A small needle shuts a gas nozzle from below when a hose fails. The needle is metal, and this piece makes the joint gas-tight.

- It sits on a neck 1.3 mm thick and 1.2 mm long, between a flat shoulder 3.9 mm across and a needle tip 1.8 mm thick. Take the shoulder as the datum.
- It has to pass over that tip at assembly and stay on the neck.
- It closes on the sharp edge of a 3.0 mm hole. The room round it is 5.5 mm wide.
- The needle can stand 0.1 mm off centre.
- Closing force: about 0.5 N at 0.3 bar, rising to 11 N if 16 bar gets in.
- Propane and butane, −20 to +50 °C.
- 300,000 a year.

Half a newton has to seal, so the piece is soft NBR that touches the nozzle on a line. It is compression moulded and parted at its flat back.

The top is a 20° cone. It meets the 3 mm edge about 1 mm above the shoulder. The cone runs from 1.8 to 3.9 mm diameter, so the edge lands well inside it even with the needle 0.1 mm off centre.

The outside matches the 3.9 mm shoulder, which backs the rubber fully at 11 N. The rim is still 0.8 mm thick there.

The 1.3 mm bore stretches 38% to pass the 1.8 mm tip, then closes on the neck. The 1.2 mm height fills the neck, so the tip keeps it in place.

CAD program (CadQuery, mm):

```python
"""Needle seal."""

from math import radians, tan
import cadquery as cq

NEEDLE_D, NEEDLE_NECK, NEEDLE_HEAD, NEEDLE_SEAL_T, NEEDLE_SEAL_CONE = 1.8, 1.3, 3.9, 1.2, 20

rim = NEEDLE_SEAL_T - (NEEDLE_HEAD - NEEDLE_D) / 2 * tan(radians(NEEDLE_SEAL_CONE))
seal = (
    cq.Workplane("XZ")
    .polyline([
        (NEEDLE_NECK / 2, 0),
        (NEEDLE_HEAD / 2, 0),
        (NEEDLE_HEAD / 2, rim),
        (NEEDLE_D / 2, NEEDLE_SEAL_T),
        (NEEDLE_NECK / 2, NEEDLE_SEAL_T),
    ])
    .close()
    .revolve(360, (0, 0, 0), (0, 1, 0))
)

result = seal
```
